A servo motor's shaft, 1,000 a year. Stations are in mm behind the mounting face.

- Output end: 19 k6, from -40 to 0, for a 6 mm key 32 long and an M6 screw; the hub seats on a shoulder at 0.
- Lip seal for 20 mm, 1.5 to 8.5.
- Bearings: 20 bore, 12 to 26, held both ways, with a 1.2 circlip in front; 17 bore, 202 to 214.
- Rotor: a 25.00 bore plate at 83 to 87, four packs of 25.02 bore to 171, another plate to 175. Each pack has an inner tab, 4.9 wide, reaching to 11.1 from the axis. The last two packs sit 190° round from the first two.
- Resolver: 12.7 bore, 220 to 246, clamped endwise by an M5 screw through a 6 mm spacer against the rear bearing.

Peak torque is 20 Nm, speed 6,000 rpm, with 500 N across the middle of the output end and 150 N along it.

Everything slides on from one end or the other, so the diameters fall both ways from a 29 mm collar, which stops the rotor at 83. I turn it from C45 bar and grind the seats between centres, which the coned M6 and M5 holes provide.

Bending at the 19 mm circlip groove is 500 N × 32 mm / 673 mm³ = 24 MPa, small for C45 even with the notch.

The seal's track is hardened against the lip and is 19.95 mm, so the bearing passes without scoring it. The rotor seat is 25.06, which grips the packs by 0.04 and the plates by 0.06. Two grooves, 5 wide and 190° apart, drive the tabs and open toward the rear for assembly.

The keyway is 3.5 deep and open at the end. The 17 mm journal stops 0.5 short of the bearing's face, and the tail 0.5 short of the resolver's, so the screw clamps the parts and not the shaft.

The model, in FreeCAD:

```python
"""Shaft."""

import math
import FreeCAD as App
import Part
from FreeCAD import Vector

LEAD_IN, EDGE = 0.5, 0.3
TAP_DRILL = {3: 2.5, 4: 3.3, 5: 4.2, 6: 5}
POINT_ANGLE = 140
PLATE_AT = 43
PLATE_T = 8
SEAL = (20, 35, 7)
FRONT_BEARING = (20, 47, 14)
FRONT_BEARING_AT = 12
REAR_BEARING = (17, 40, 12)
FRONT_SHOULDER_AT = FRONT_BEARING_AT + FRONT_BEARING[2]
SHAFT_CLIP = (19, 1.3, 1.2)  # DIN 471: groove diameter, groove width and ring thickness
HOUSING_AT, HOUSING_L = PLATE_AT + PLATE_T, 157
REAR_AT = HOUSING_AT + HOUSING_L
REAR_BEARING_Z = -6
SEAT_Z = 12
STACK_AT, SHEET_T, SHEETS = 87, 0.5, 168  # a sheet's thickness includes its insulating coat
STACK_L = SHEETS * SHEET_T
SLOTS = 18
SLOT_PITCH = 360 / SLOTS
MAGNET_RINGS = 4
CORE_BORE = 25
CORE_PRESS = 0.06
SKEW = SLOT_PITCH / MAGNET_RINGS
TAB_W = 5
TAB_FLOOR = 11
TAB_TURNS = (0, 180 + 2 * SKEW)
BALANCER_T = 4
END_D, END_L, END_CHAMFER = 19, 40, 0.8
KEY_W = 6
KEYWAY_DEPTH = 3.5
KEYWAY_L = 36
END_TAP, END_SINK = (6, 16, 21), 8
JOURNAL_FIT = 0.01
SHOULDER_EDGE = 0.1  # only just broken, which leaves a hub the shoulder's face
TRACK_D, TRACK_END = SEAL[0] - 0.05, FRONT_BEARING_AT - 1  # the seal's track, h11 and hardened: the bearing passes without scoring it
ABUTMENT_D, ABUTMENT_L, COLLAR_D, SHANK_D = 26, 8, 29, 21.5
COLLAR_AT, SHANK_AT = STACK_AT - BALANCER_T, STACK_AT + STACK_L + BALANCER_T + 1
REAR_BEARING_AT = REAR_AT + REAR_BEARING_Z
TAIL_TAP, TAIL_SINK, CLAMP_GAP = (5, 12, 15), 6.5, 0.5
RESOLVER_L = 26
RESOLVER_BORE = 12.7
RESOLVER_AT = REAR_AT + SEAT_Z
SPACER_AT = REAR_BEARING_AT + REAR_BEARING[2]
TAIL_AT, TAIL_END = SPACER_AT - CLAMP_GAP, RESOLVER_AT + RESOLVER_L - CLAMP_GAP
Z_AXIS = Vector(0, 0, 1)


def slope(angle):
    return math.tan(math.radians(angle))


def turned(*points):
    """A solid turned about z, its half section given as (diameter, z)."""
    corners = [Vector(d / 2, 0, z) for d, z in points]
    face = Part.Face(Part.makePolygon(corners + corners[:1]))
    return face.revolve(Vector(0, 0, 0), Z_AXIS, 360)


def tapped_hole(size, depth, drilled):
    """A blind tapped hole under z = 0."""
    core = TAP_DRILL[size]
    return turned((0, 0), (size, 0), (size, -depth), (core, -depth), (core, -drilled), (0, -drilled - core / 2 / slope(POINT_ANGLE / 2)))


def slot(x, start, end, width, depth):
    """A slot along z with its end centres at start and end, extruded from x by depth."""
    r = width / 2
    a, b = Vector(x, -r, start), Vector(x, -r, end)
    c, d = Vector(x, r, end), Vector(x, r, start)
    wire = Part.Wire([
        Part.LineSegment(a, b).toShape(),
        Part.Arc(b, Vector(x, 0, end + r), c).toShape(),
        Part.LineSegment(c, d).toShape(),
        Part.Arc(d, Vector(x, 0, start - r), a).toShape(),
    ])
    return Part.Face(wire).extrude(Vector(depth, 0, 0))


def shaft_steps():
    """Diameter, start and end of each step of the shaft, and the lead-in at its free end."""
    return [(END_D, -END_L, 0, END_CHAMFER), (TRACK_D, 0, TRACK_END, SHOULDER_EDGE), (FRONT_BEARING[0] + JOURNAL_FIT, TRACK_END, FRONT_SHOULDER_AT, EDGE),
            (ABUTMENT_D, FRONT_SHOULDER_AT, FRONT_SHOULDER_AT + ABUTMENT_L, EDGE),
            (COLLAR_D, FRONT_SHOULDER_AT + ABUTMENT_L, COLLAR_AT, 1), (CORE_BORE + CORE_PRESS, COLLAR_AT, SHANK_AT, -LEAD_IN), (SHANK_D, SHANK_AT, REAR_BEARING_AT, -EDGE),
            (REAR_BEARING[0] + JOURNAL_FIT, REAR_BEARING_AT, TAIL_AT, -LEAD_IN), (RESOLVER_BORE - 0.03, TAIL_AT, TAIL_END, -LEAD_IN)]


def shaft_outline():
    points = []
    for d, start, end, lead in shaft_steps():
        points += [(d - 2 * lead, start), (d, start + lead), (d, end)] if lead > 0 else [(d, start), (d, end + lead), (d + 2 * lead, end)]
    return points


shaft = turned((0, -END_L), *shaft_outline(), (0, TAIL_END))

clip_d, clip_w = SHAFT_CLIP[:2]
shaft = shaft.cut(turned((clip_d, FRONT_BEARING_AT - clip_w), (clip_d + 4, FRONT_BEARING_AT - clip_w),
                         (clip_d + 4, FRONT_BEARING_AT), (clip_d, FRONT_BEARING_AT)))

for z, turn, tap, sink in ((-END_L, 180, END_TAP, END_SINK), (TAIL_END, 0, TAIL_TAP, TAIL_SINK)):
    end = App.Placement(Vector(0, 0, z), App.Rotation(Vector(1, 0, 0), turn))
    countersink = Part.makeCone(sink / 2, 0, sink / 2 / slope(30), Vector(0, 0, 0), Vector(0, 0, -1))
    for tool in (tapped_hole(*tap), countersink):
        shaft = shaft.cut(tool.transformed(end.toMatrix()))

key_reach = KEYWAY_L - KEY_W / 2
keyway = slot(END_D / 2 - KEYWAY_DEPTH, -END_L - key_reach, -END_L + key_reach, KEY_W, KEYWAY_DEPTH + 1)  # 1 mm clear of the surface
shaft = shaft.cut(keyway)

for turn in TAB_TURNS:  # grooves that drive and clock the rotor sheets
    groove = slot(-TAB_FLOOR, STACK_AT, 2 * SHANK_AT - STACK_AT, TAB_W, -CORE_BORE)
    shaft = shaft.cut(groove.rotated(Vector(0, 0, 0), Z_AXIS, turn))

result = shaft.removeSplitter()
Part.show(result)
```
